To let a camera housing pan 370 degrees between hard stops, a loose ring on the fixed stainless spindle passes the push from a turning lug to a fixed pin. Taking the clutch plate that the ring rests on as zero height, the spindle is 14 mm thick, the 5 mm pin crosses it at 12.5 mm and is 22 mm long, and the lug, 40 degrees wide between radii of 14.5 and 18.45 mm, hangs down to 10 mm from a drum whose underside is at 15.5 mm. The ring turns in a dry port of 19 mm radius, takes 2.3 N m at either stop, and is needed 200 times a year.

Lug and ring must share the turn. With a 24 degree lug on the ring, the drum's lug travels 360 − 40 − 24 = 296 degrees round it, so the ring needs 74 degrees of its own to reach 370.

Two notches in the top give that. Their flanks lie flat against the pin at both ends of the swing, and their floor stays 0.3 mm under it. The ring is 15 mm high, so it overlaps the drum's lug by 5 mm and clears the drum by 0.5 mm.

Its lug reaches 18.5 mm radius. The push is about 2.3 / 0.0165 = 140 N. Even if only the top 5 mm carried it, the root would see about 45 MPa, before counting the 3.3 mm blends.

Brass slides on the stainless spindle without seizing, with 0.1 mm of play on the bore. The outline and notches are milled from the top in one setting, and the underside is faced.

CAD program (build123d, mm):

```python
"""Stop ring."""

import math
from build123d import *

PAN_RANGE = 370
LEAD_IN = 0.5
LAND_D = 14
FRICTION_T = 1
CLUTCH_PLATE_T = 1.5
DRUM_LUG_ARC = 40
RING_D, RING_TOP_Z, RING_LUG_ARC, RING_LUG_R, RING_BLEND_R = 22, 63.5, 24, 18.5, 3.3
RING_PIN_D, RING_PIN_Z = 5, 61
LOST_MOTION = PAN_RANGE - 360 + DRUM_LUG_ARC + RING_LUG_ARC
HUB_L = 7
PINION_W = 7
WHEEL_W = 6
MOTOR_WEB, PINION_GAP = 3, 0.5
BRIDGE_Z = 16
BRIDGE_T = 16
PAN_MOTOR_Z = BRIDGE_Z + BRIDGE_T - MOTOR_WEB
PAN_WHEEL_Z = PAN_MOTOR_Z + MOTOR_WEB + PINION_GAP + HUB_L + (PINION_W - WHEEL_W) / 2
CLUTCH_TOP_Z = PAN_WHEEL_Z + WHEEL_W + FRICTION_T + CLUTCH_PLATE_T
CUT = Mode.SUBTRACT


def polar(radius, angle):
    return radius * math.cos(math.radians(angle)), radius * math.sin(math.radians(angle))


def rod(d, z0, z1, mode=Mode.ADD):
    with Locations((0, 0, (z0 + z1) / 2)):
        Cylinder(d / 2, abs(z1 - z0), mode=mode)


def bore(d, z0, z1):
    rod(d, z0, z1, CUT)


def rims(builder, *circles):
    """The round edges about the z axis, each given as (diameter, height)."""
    round_edges = builder.edges().filter_by(GeomType.CIRCLE)
    return [e for e in round_edges for d, z in circles if abs(e.radius - d / 2) < 1e-3 and (e.arc_center - Vector(0, 0, z)).length < 1e-3]


def corners(builder, *points):
    return [v for v in builder.vertices() for p in points if math.dist((v.X, v.Y), p) < 1e-3]


RING_H, RING_BORE = RING_TOP_Z - CLUTCH_TOP_Z, LAND_D + 0.1
RING_NOTCH = RING_TOP_Z - RING_PIN_Z + RING_PIN_D / 2 + 0.3
HORN_ANGLE = 90 - LOST_MOTION / 2  # the notches' flanks lie against the pin at both ends of the lost motion
HORN_APEX = RING_PIN_D / 2 / math.sin(math.radians(HORN_ANGLE))


def ring_outline():
    with BuildSketch() as outline:
        Polygon((0, 0), *(polar(2 * RING_LUG_R, side * RING_LUG_ARC / 2) for side in (-1, 1)), align=None)
        Circle(RING_LUG_R, mode=Mode.INTERSECT)
        Circle(RING_D / 2)
        fillet(corners(outline, *(polar(RING_D / 2, side * RING_LUG_ARC / 2) for side in (-1, 1))), RING_BLEND_R)
    return outline.sketch


x, y = polar(RING_D, HORN_ANGLE)
horn = [(HORN_APEX + x, -y), (HORN_APEX, 0), (HORN_APEX + x, y)]
with BuildPart() as ring:
    extrude(ring_outline(), amount=RING_H)
    bore(RING_BORE, 0, RING_H)
    chamfer(rims(ring, (RING_BORE, RING_H)), LEAD_IN)
    with BuildSketch(Plane.XY.offset(RING_H)):
        Polygon(*horn, *((-x, -y) for x, y in horn), align=None)
    extrude(amount=-RING_NOTCH, mode=CUT)

result = ring.part
```
